Between the gears and the motor in a robot's base joint, a partition must carry the front bearing of the motor's rotor, which turns at up to 3,100 rpm. Measured backward from the end of the ring gear, the aluminium case continues with a bore of 58.04 mm; the sealed bearing, 10 x 15 x 4, lies from 0.8 to 4.8 and is pushed forward by a 12 N spring behind the rotor; the motor's winding, 45.6 to 56.6 mm across, starts at 2.0, and a 35 mm collar on the rotor at 5.0. The rotor slides in from behind with its bearing already on it, a sun gear's 6 mm shank reaches back into it through the middle, and 400 joints are built a year.

Only 2 mm lies between gears and winding, so the plate is a thin disc with a boss that reaches back inside the winding. All of it is round, and it is turned from 6061. The case is aluminium too, so the fit stays the same when the joint warms.

- Rim: 58.08 mm, pressed into the case with 0.04 until it meets the ring gear.
- Web: 1.5 mm, which leaves 0.5 to the winding.
- Boss: 18 mm across and 4.2 long in all. It holds 3.4 of the bearing's 4 mm and ends 0.8 short of the rotor's collar.
- Seat: 15.02 mm, which leaves about 15.01 once the plate is pressed in, so that the bearing slides in with the rotor. The case gives way by about half of the rim's 0.04, the other half squeezes the plate, and the seat closes by about 0.009. A seat turned to 15.01 would lose nearly all of its 0.01 play, and the bearing couldn't be relied on to slide in.
- Lip: 0.8 mm, with an opening of 13.4. It stops the outer ring only, and the sun gear's shank passes through it.

The sealed bearing keeps the gears' grease out of the motor.

The model, in CadQuery:

```python
"""Large front plate. z = 0 is the joint drive's mounting face, and +z points to its output; the end of the ring gear lies at z = -28, and the plate reaches back from there to -32.2."""

import cadquery as cq

PLATE_PRESS = 0.04  # end plates in their case
SEAT = 0.01  # bearing rings: tight, or on the ring that floats loose by as much
CLOSING = 0.01  # the bearing's seat closes by about as much when the rim is pressed in
BOND = 0.04
LEAD = 0.3  # lead-in chamfer
CLAMP = 2.5
WEB = 1.5  # end plates, lid and bearing shoulder
LIP, BOSS = 0.8, 4.2  # the lip's thickness and width; the boss's length, from the plate's front face
ROTOR_BEARING = (10, 15, 4)
CARRIER_T, GEAR_GAP = 1.2, 0.2

stator = 60
bearing = (30, 55, 10, 42.1, 3.8)  # crossed roller: bore, outside, width, rollers' circle, roller
stages = ((32, 5, 5), (30, 3, 2.4), (30, 3, 1.8))  # planetary, from the output back to the motor: sun's teeth, planets, face width

ring = stator - 2
gear_length = round(sum(face + CARRIER_T + 2 * GEAR_GAP for _, _, face in stages), 1)
bearing_back = -CLAMP - bearing[2]
gear_front = bearing_back - WEB
gear_back = gear_front - gear_length

front, seat, outer = gear_back, (ROTOR_BEARING[1] + SEAT + CLOSING) / 2, (ring + BOND + PLATE_PRESS) / 2
plate = (
    cq.Workplane("XY", origin=(0, 0, front))
    .circle(outer)
    .extrude(-WEB)
    .faces(">Z")
    .edges()
    .chamfer(LEAD)
    .faces("<Z")
    .workplane()
    .circle(9)
    .extrude(BOSS - WEB)
    .faces("<Z")
    .workplane()
    .hole(2 * seat, BOSS - LIP)
    .faces("<Z")
    .edges(cq.selectors.RadiusNthSelector(0))
    .chamfer(LEAD)
    .faces("<Z")
    .workplane()
    .hole(2 * (seat - LIP))
)

result = plate
```
